- The tray carries a small aircraft's battery, which is shifted fore and aft to set the balance and then strapped down.
- Datum: x aft, y right, z up from the ground, in mm.
- Battery: 75 x 90 x 44, 600 g. Its front may stand anywhere from x 90 to 125.
- Support: two keels at y ±50 and cross walls at x 122, 145 and 182, all with their tops at z 20.
- The catapult's seat rises to about z 21 near x 121, on the middle line.
- Two straps, 16 wide and 1.2 thick, go round battery and tray.
- Two anti-slip strips, 88 x 14, lie under the battery at y ±31.
- Room: x 106 to 200.
- Load: 24 N in flight and at launch.
- 100 a year.

Both straps have to lie on the battery wherever it stands. It always covers x 125 to 165, so straps centred on x 134 and 156 take up x 126 to 164.

The tray is 2 mm plywood, cut by laser. A flat sheet is enough because the keels and cross walls carry it from below, and it glues well to their edges.

- It measures 91 x 106 mm, so it overlaps the keels by about 3 mm on each side.
- Four slots, 19 x 2.2 mm at y ±45.6, let the straps pass close beside the battery. They lie inside the keels.
- A 75 x 44 mm window clears the catapult's seat, which would otherwise touch the sheet. Through it one can also see the straps while threading them.
- The window leaves full strips of wood under both anti-slip strips.

The model, in FreeCAD:

```python
"""Battery tray. The battery is moved along it to set the balance. z = 0 is its underside, which lies at z 20 in the aircraft."""

import FreeCAD as App
import Part
from FreeCAD import Vector

TRAY, TRAY_HALF, TRAY_SLOT = 2, 45, 2.2
BATTERY_TRAY = (108, 199)
BATTERY = (75, 90, 44)  # 4 x 2 cells 21700 (21.3 x 70.8) with their tabs, insulators, protection board and sleeve
BATTERY_KEEL_Y = 50
BATTERY_WINDOW = (75, 44)
STRAP_XS, STRAP_WIDTH, STRAP = (134, 156), 16, 1.2  # both lie on the battery over its whole travel


def rounded_plate(x, length, width, radius):
    """A plate of the tray's thickness, centred on (x, 0), with rounded corners."""
    plate = Part.makeBox(length, width, TRAY, Vector(x - length / 2, -width / 2, 0))
    return plate.makeFillet(radius, [e for e in plate.Edges if e.BoundBox.ZLength > TRAY / 2])


def tray_blank(span, half=TRAY_HALF):
    """Trays are drawn in the aircraft's x and y."""
    return rounded_plate(sum(span) / 2, span[1] - span[0], 2 * half, 4)


def strap_slot(x, y):
    """A slot along x with round ends, centred on (x, y)."""
    r = TRAY_SLOT / 2
    a = (STRAP_WIDTH + 3) / 2 - r
    p1, p2 = Vector(x - a, y - r, 0), Vector(x + a, y - r, 0)
    p3, p4 = Vector(x + a, y + r, 0), Vector(x - a, y + r, 0)
    wire = Part.Wire([
        Part.LineSegment(p1, p2).toShape(),
        Part.Arc(p2, Vector(x + a + r, y, 0), p3).toShape(),
        Part.LineSegment(p3, p4).toShape(),
        Part.Arc(p4, Vector(x - a - r, y, 0), p1).toShape(),
    ])
    return Part.Face(wire).extrude(Vector(0, 0, TRAY))


tray = tray_blank(BATTERY_TRAY, BATTERY_KEEL_Y + 3)
for x in STRAP_XS:
    for side in (-1, 1):
        tray = tray.cut(strap_slot(x, side * (BATTERY[1] + STRAP) / 2))
tray = tray.cut(rounded_plate(sum(BATTERY_TRAY) / 2, *BATTERY_WINDOW, 6))  # clears the catapult's seat, and shows the straps as they are threaded

result = tray
Part.show(result)
```
